Two of these hold the side plates of a tracked cleaner upright and parallel, one near each end of the hull. That makes 600 a year, and I'd like one part for both places.

Take the middle of the member as datum, y across the hull. The plates' inner faces are at y=±222. Each has two M8 clearance holes at that height, 15 mm before and behind the centreline.

Electrical units sit on top. The rear member takes M4 screws at y=−82, 38 and 82, the front one at ±82, all on the centreline.

There's room for 9 mm above the datum, 9 below and 26 to either side.

An overtightened track can pull a wheel with 2 kN, 52 mm outside the member's end, and so bend that end in the horizontal plane. It lives in a closed but sometimes damp hull.

The worst load is 2 kN × 52 mm = 104 N m, if one member takes it all. The two M8 screws at each end lie 30 mm apart, so one pulls with 3.5 kN, about 95 MPa in the screw. That suits 19 mm of thread in 6061.

A flat bar laid on its side meets this best: 50 wide in the direction of bending and only 16 high, to stay below the limit above. At the tapped ends, the weakest section, the bending stress is about 18 MPa. So the width serves the screw spacing more than the strength.

It is sawn to 444 mm, which sets the distance between the plates, and drilled in a jig. Three M4 threads on top, 8 mm deep, cover both places; the front member just leaves the one at y=38 empty. Bare aluminium will do inside the hull.

The part in OpenSCAD (millimetres):

```openscad
// Cross member.

$fn = 96;
eps = 0.01;

SIDES = [-1, 1];  // right, left
PITCH = [[4, 0.7], [8, 1.25]];
CORE = [[4, 3.3], [8, 6.8]];
DRILL_POINT = 118;
SIDE_IN = 222;
MEMBER_W = 50;
MEMBER_H = 16;
MEMBER_PITCH = 30;
MEMBER_TAPS = [-82, 38, 82];  // for the antenna, the fuse holder and the bus bars

// A blind tapped hole, from the origin down along -z.
module tapped(m, length) {
    r = lookup(m, CORE) / 2;
    depth = length + ceil(3 * lookup(m, PITCH));
    rotate_extrude()
        polygon([
            [0, eps],
            [0, -depth - r / tan(DRILL_POINT / 2)],
            [r, -depth],
            [r, -length],
            [m / 2, -length],
            [m / 2, eps]
        ]);
}

difference() {
    cube([MEMBER_W, 2 * SIDE_IN, MEMBER_H], center = true);

    for (s = SIDES, k = SIDES)
        translate([k * MEMBER_PITCH / 2, s * SIDE_IN, 0])
            rotate([-90 * s, 0, 0])
                tapped(8, 19);

    for (y = MEMBER_TAPS)
        translate([0, y, MEMBER_H / 2])
            tapped(4, 8);
}
```
